The tilt axis of a camera head is driven by a toothed belt, HTD 3M, 6 wide. Design the pulley on the motor. Zero is the motor's mounting face.

- Shaft: 3 mm with a flat that leaves 2.5, out to 15.
- Belt: from 6.3 to 12.3. The far pulley has 32 teeth, and a flange that keeps the belt from wandering outward. It must turn at 37 degrees per second when the motor makes 11 rpm.
- Outboard bearing: 6 × 10 × 3 mm, from 12.8 to 15.8.
- Screw heads on the motor's plate reach up to 5, and a bracket's foot stands 10.4 mm from the axis.

The tilt slips at 1.05 N m. With its preload the belt then pulls sideways with about 100 N. Dry, clean gas; motion both ways. One per head, 120 heads a year.

Eleven rpm is 66 degrees per second, and 66 × 18 / 32 = 37, so the pulley has 18 teeth. Its pitch diameter is 17.2.

A side load of 100 N is too much for a 3 mm shaft in a small gearbox. The pulley therefore ends in a journal of 5.98, which runs in the outboard bearing above a small shoulder at 12.8. The bore goes through, with a flat for the torque, and takes 9.6 mm of the shaft. It is 0.04 wider than the shaft, so retaining compound must hold the pulley at its height; loose, it could slide 0.4 onto the screw heads.

The toothed part is 6.4 wide for the 6 mm belt. One flange, 20 across and 0.7 thick, stands on the motor's side, since the far pulley guards the other. It starts at 5.4, above the screw heads, and clears the bracket's foot by 0.4. With a single flange the belt slips on from the free end.

I turn it from C360 brass, mill the grooves and cut the flatted bore by wire. At slip the belt pulls with 69 N, shared by about eight teeth.

CAD program (OpenSCAD, mm):

```openscad
/* Motor pulley. z = 0 is the flange's face toward the motor, 5.4 from the motor's mounting face, and z runs outward.
BELT_X, PULLEY_X and SUPPORT_X count from the head's middle plane, where the motor's mounting face lies at 29. */

$fn = 96;
eps = 0.01;

PINION_BORE = 3.04;  // on a 3 mm shaft with a flat at 2.5
PINION_FLAT = 1.02;
SUPPORT_BEARING = [6, 10, 3];  // MR106, at the pulley's free end
BELT_PITCH = 3;
BELT_W = 6;
BELT_LAND = 0.38;
BELT_X = 35.3;
PULLEY_TEETH = 18;
PULLEY_W = BELT_W + 0.4;
PULLEY_FLANGE = 0.7;
PULLEY_GROOVE = [1.9, 1.25];  // width, depth
PULLEY_R = PULLEY_TEETH * BELT_PITCH / (2 * PI);
PULLEY_X = BELT_X - 0.2;
SUPPORT_X = 41.8;

shoulder = SUPPORT_X - PULLEY_X + PULLEY_FLANGE;
top = shoulder + SUPPORT_BEARING[2];


// The outboard bearing's journal above a shoulder.
module journal() {
    r = SUPPORT_BEARING[0] / 2 - 0.01;
    rotate_extrude()
        polygon([[0, 0], [3.6, 0], [3.6, shoulder], [r, shoulder], [r, top - 0.3], [r - 0.3, top], [0, top]]);
}

// The bore for the shaft with its flat.
module bore() {
    translate([0, 0, -eps])
        linear_extrude(top + 2 * eps)
            difference() {
                circle(d = PINION_BORE);
                translate([PINION_FLAT, -1.6]) square([2, 3.2]);
            }
}

// The toothed part of the pulley; its first groove lies on +x.
module belt_teeth() {
    r = PULLEY_R - BELT_LAND;
    width = PULLEY_GROOVE[0];
    depth = PULLEY_GROOVE[1];
    reach = depth + 0.001 - width / 2;
    linear_extrude(PULLEY_W)
        difference() {
            circle(r);
            for (i = [0 : PULLEY_TEETH - 1])
                rotate(i * 360 / PULLEY_TEETH)
                    hull()
                        for (s = [-1, 1])
                            translate([r + s * reach, 0]) circle(d = width);
        }
}

difference() {
    union() {
        cylinder(d = 20, h = PULLEY_FLANGE);
        translate([0, 0, PULLEY_FLANGE]) belt_teeth();
        journal();
    }
    bore();
}
```
